Each gripper we ship should carry its type and size where a fitter can read them, on the top face of its dark, hard-anodised aluminium body.

- Two steel pin tips, 6.35 mm in diameter, stand out of that face 7.6 mm behind its front edge, 45.7 mm apart.
- The first mounting hole's countersink begins 22.4 mm behind the front edge, and a bracket may cover everything from 21.5 mm back.
- It will meet oil mist, grease and wiping with a cloth.
- It must stay on without holes in the body: there is a jaw slot beneath.
- 1,000 a year, with no special tooling.

Between the pin tips there is 39.4 mm of free width, and about 21 mm of length before a bracket may begin. A plate of 31 x 15.2 mm fits there with 4.2 mm to spare at each tip, and its rear edge can stay clear of the bracket.

White polyester film, 0.1 mm thick and self-adhesive, shows up on the dark body, stands oil and needs no holes. Paper would soak up the oil. The film is cut by laser, so there is no die to make. The corners have a radius of 1.2 mm, because a sharp corner is the first to lift when the face is wiped.

A blank film would tell the fitter nothing. Before it is cut, the type and size are printed on it in black letters 3 mm high, by thermal transfer with a resin ribbon, which stands oil and wiping and needs no special tooling. The text is ANGULAR, GRIPPER and 32 mm BORE, in three lines along the film's length. With gaps of 1.5 mm they take 12 mm of its 15.2 mm, and the longest line takes about 26 mm of its 31 mm.

CAD program (build123d, mm):

```python
"""Label. The origin is the middle of its glued face, 13.1 mm behind the body's front edge and midway between the pin tips; x runs to the rear, z up."""

from build123d import *

INCH = 25.4
LABEL_L = 31
LABEL_W = 0.6 * INCH
LABEL_R = 1.2
LABEL_T = 0.1

with BuildPart() as label:
    with BuildSketch():
        RectangleRounded(LABEL_W, LABEL_L, LABEL_R)
    extrude(amount=LABEL_T)  # top printed black before cutting, letters 3 mm high, lines along y: ANGULAR / GRIPPER / 32 mm BORE

result = label.part
```
